One straight rod carries the thumb's push from a pipette's ejector button down to the arm that strips the tip. Height 0 is the handle's underside.

- Guides: a hole 4.5 to 4.2 mm wide from 0 to 14, and a saddle of 2.1 mm radius at 75 to 77.
- Button: a blind hole 3.92 mm across, from 84 to its end at 91, pressed on for good.
- Arm: a 4.04 mm socket with its floor at −11. Two snap beads at −5.5 bite 0.3 mm, and must let go by hand at about 20 N.
- Upper stop: an E-clip (DIN 6799, 3.2 mm, 0.6 thick) from −0.6 to 0 meets the handle.
- Lower stop: the same clip from 44 to 44.6 backs a rubber ring and washer.

A return spring, 4.5 mm inside, surrounds it. The push is 33 N normally, 100 N with a jammed tip, 16.5 mm off-axis. Ethanol gets on it. 50,000 a year.

Guides, spring and socket all fit a 4 mm rod, so I take 4 mm ground 17-4PH stainless bar, bought already aged to H1025, as it comes. That saves turning a long thin piece and keeps the ground surface for sliding.

It is 102 mm long, from −11 to 91, so both ends rest on the floors of their holes. The thumb's push then goes end to end, and neither the press fit nor the snap carries it. The top is knurled to grip in the 3.92 mm hole.

The clip grooves are 3.2 mm across and 0.65 mm wide. They are the weakest sections: 100 N on 8 mm² is 12 MPa, but the off-axis load also bends the rod. If the rod took all of it, 100 N × 16.5 mm is 1650 N·mm, which would put about 510 MPa on the lower groove, just outside the handle, and cold-drawn 303 yields at about 400 MPa. But the rod would then slope by 0.014 at the top of its lower guide and swing the arm over 0.7 mm at 40 mm below the handle, where the arm has only 0.25 mm of room round the pipette's shaft. So the arm leans on the shaft there, 54 mm below the guide's top, with 1650 / 54, about 31 N. The groove is 16 mm below the guide's top when the arm meets the tip, so it bears about 490 N·mm, or 150 MPa. This takes the arm as stiff; it is plastic and gives, which loads the rod more, so I don't count on its help. That is why the bar is 17-4PH aged to H1025, which yields at about 1000 MPa: even if the rod takes the whole moment, bending and straight push together put 510 + 12, about 520 MPa, on the groove, and the rod springs back straight. The bar costs more than 303 and, at about 35 HRC, is slower to groove and knurl.

The groove for the arm's beads is 0.35 mm deep. Its side toward the lower end slopes at 45°, so the arm holds but can still be pulled off; the other side slopes at 30°. The lower end has a longer chamfer to spread the beads as the arm goes on.

CAD program (FreeCAD, mm):

```python
"""Ejector rod, upright, with z = 0 at its lower end, which is at -11 in the brief.

The constants ending in _Z are heights above the tip's lower end, where the handle's underside is at 169. The knurl at the top is not drawn.
"""

import math

import FreeCAD as App
import Part
from FreeCAD import Vector

BODY_Z = 169
DETENT_DEEP = 0.35
DETENT_LAND = 0.5
DETENT_LEAD = 30
EJECT_TRAVEL = 6
EJECT_ROD_D = 4  # ground 17-4PH bar, aged to H1025
EJECT_ROD_L = 102
EJECT_ROD_IN = 10
EJECT_DETENT = 5.5
WELL_RIM = 36
CLIP_T = 0.6
GROOVE_D = 3.2
GROOVE_W = 0.65
WASHER_T = 0.5
DAMPER_T = 1.5
EJECT_ROD_Z, WASHER_Z = BODY_Z - 1 - EJECT_ROD_IN, BODY_Z + WELL_RIM + EJECT_TRAVEL
CLIP_Z = (BODY_Z - CLIP_T, WASHER_Z + WASHER_T + DAMPER_T)


def spin(*points):
    """Revolves a profile of (radius, height) points about an upright axis."""
    corners = [Vector(x, 0, z) for x, z in points]
    face = Part.Face(Part.makePolygon(corners + corners[:1]))
    return Part.makeSolid(face.revolve(Vector(0, 0, 0), Vector(0, 0, 1), 360))


def tube(outside, bore, height):
    return Part.makeCylinder(outside / 2, height).cut(Part.makeCylinder(bore / 2, height))


def detent(r, z, end):
    """The section of a groove or bead at height z on radius r: it holds at 45 degrees toward the rod's end (1 above, -1 below), and leads in from the other side."""
    root, half, over = r - DETENT_DEEP, DETENT_LAND / 2, DETENT_DEEP + 0.1
    return [(root + over, z + end * (half + over)), (root, z + end * half), (root, z - end * half), (root + over, z - end * (half + over / math.tan(math.radians(DETENT_LEAD))))]


r = EJECT_ROD_D / 2
part = spin((0, 0), (r - 0.3, 0), (r, 0.8), (r, EJECT_ROD_L - 0.3), (r - 0.3, EJECT_ROD_L), (0, EJECT_ROD_L))
part = part.cut(spin(*detent(r, EJECT_DETENT, -1)))
for z in CLIP_Z:
    groove = tube(EJECT_ROD_D + 1, GROOVE_D, GROOVE_W)
    part = part.cut(groove.translated(Vector(0, 0, z - EJECT_ROD_Z + (CLIP_T - GROOVE_W) / 2)))

result = part
Part.show(result)
```
